Loose rope sheaths inside a car door rattle against the panel. Two of these hold them off it in every window regulator.

- Sheath: 5 mm outside, plastic jacket. Its axis runs about 18 mm off the panel.
- Panel: painted steel, 0.7 to 0.9 mm thick, with a 5 mm round hole. Only the sheath's side can be reached.
- The clip goes onto the sheath at our works. The fitter must be able to slide it along to find the hole, then push it in by thumb.
- It must not rattle in either thickness of sheet.
- It carries only the sheath's own weight and shaking.
- Wet, -40 to +85 °C. We need 100,000 a year.

Nylon (PA6) is tough enough for thin snaps, and one moulding, parted along the peg, does the whole job.

A ring 10 mm across and 8 mm wide takes the sheath through a 4 mm mouth. Its bore matches the 5 mm jacket, so it stays on but can still be slid. A 3.8 mm stem carries the peg out to the panel.

The peg is 4.7 mm across. Two wings fold toward its central web as it enters the hole, then spring out to 5.7 mm behind the sheet, 0.35 mm past the edge on each side. They are rooted at the peg's tip, so a pull on the clip can't fold them in as the push did.

The two sheet thicknesses are handled by a bowed disc 17 mm across and 0.9 mm thick. Its rim stands 0.5 mm from the barbs when free, so sheet of 0.7 to 0.9 mm presses it back by 0.2 to 0.4 mm and it always pulls tight.

The model, in CadQuery:

```python
"""Sheath clip. z along the sheath, x toward the door."""

from math import radians, tan
import cadquery as cq

SHEATH_D = 5
DRAFT = 1
CLIP_D, CLIP_W, CLIP_GAP, CLIP_STEM, CLIP_NECK, CLIP_DISC, CLIP_TIP = 10, 8, 4, 3.8, 16, 17, 29
CLIP_T, CLIP_BOW, CLIP_GRIP = 0.9, 1.4, 0.5  # the disc is bowed, and door sheet of 0.7 to 0.9 presses it back
DOOR_HOLE, WING_W, WING_L, WING_BARB = 5, 2, 7, 0.6  # two barbed wings fold to pass the door's hole


def slope(run, angle=DRAFT):
    return abs(run) * tan(radians(angle))


def cone(d, height, draft=DRAFT):
    return cq.Workplane(obj=cq.Solid.makeCone(d / 2, d / 2 - slope(height, draft), height))


def clip_disc(z, t):
    """The bowed disc's section at z, t thick."""
    half = [(0, 0), (CLIP_BOW / 2, CLIP_DISC / 4), (CLIP_BOW, CLIP_DISC / 2 - 1.5), (CLIP_BOW - 0.3, CLIP_DISC / 2 + 1)]
    bow = [(x, -y) for x, y in half[:0:-1]] + half
    back, front = ([cq.Vector(CLIP_NECK + (CLIP_T + way * t) / 2 + x, y, z) for x, y in bow] for way in (-1, 1))
    return cq.Wire.assembleEdges([
        cq.Edge.makeSpline(back),
        cq.Edge.makeLine(back[-1], front[-1]),
        cq.Edge.makeSpline(front),
        cq.Edge.makeLine(front[0], back[0]),
    ])


stem, peg, face = CLIP_STEM / 2, DOOR_HOLE / 2 - 0.15, CLIP_NECK + CLIP_T
catch, side = face + CLIP_BOW + CLIP_GRIP, peg - 0.1
root = catch + WING_L

# the peg, cut down to a web between the wings
clip = (
    cq.Workplane("XY")
    .polyline([(face - 0.5, 0), (face - 0.5, peg), (root, peg), (CLIP_TIP - 0.3, 1), (CLIP_TIP, 0)])
    .close()
    .revolve(360, (0, 0, 0), (1, 0, 0))
)
beside_web = (
    cq.Workplane("XY")
    .pushPoints([((face - 1 + root) / 2, way * (0.55 + DOOR_HOLE) / 2) for way in (1, -1)])
    .rect(root - face + 1, DOOR_HOLE - 0.55)
    .extrude(DOOR_HOLE, both=True)
)
clip = clip.cut(beside_web)

wings = (
    cq.Workplane("XY")
    .polyline([
        (catch - 0.9, side - 0.8), (root, side - 0.9), (root + 0.5, 0.5), (root + 0.5, side - 0.4), (root, side),
        (catch + 0.6, side + WING_BARB), (catch, side + WING_BARB), (catch, side), (catch - 0.9, side),
    ])
    .close()
    .extrude(WING_W / 2, both=True)
    .mirror("XZ", union=True)
)
neck = cq.Workplane("YZ", origin=(CLIP_D / 2 - 1, 0, 0)).circle(stem).extrude(CLIP_NECK + 0.6 - (CLIP_D / 2 - 1))

# the upper half of the disc and of the sheath's ring, drafted from the middle
disc = cq.Workplane(
    obj=cq.Solid.makeLoft([clip_disc(0, CLIP_T + 0.1), clip_disc(CLIP_DISC / 2 + 0.5, CLIP_T - 0.1)], True)
).intersect(cq.Workplane("YZ").circle(CLIP_DISC / 2).extrude(CLIP_TIP))

z = CLIP_W / 2
mouth = (
    cq.Workplane("XY", origin=(-CLIP_D / 2, 0, 0))
    .rect(CLIP_D, CLIP_GAP)
    .workplane(offset=z)
    .rect(CLIP_D + 2 * slope(z), CLIP_GAP + 2 * slope(z))
    .loft(ruled=True)
)
ring = (
    cone(CLIP_D, z)
    .cut(cone(SHEATH_D, z, -DRAFT))
    .cut(mouth)
    .cut(cone(CLIP_D, z, -DRAFT).translate((-CLIP_D + 2, 0, 0)))
)

result = (
    clip.union(wings)
    .union(neck)
    .union(disc.mirror("XY", union=True))
    .union(ring.mirror("XY", union=True))
)
```
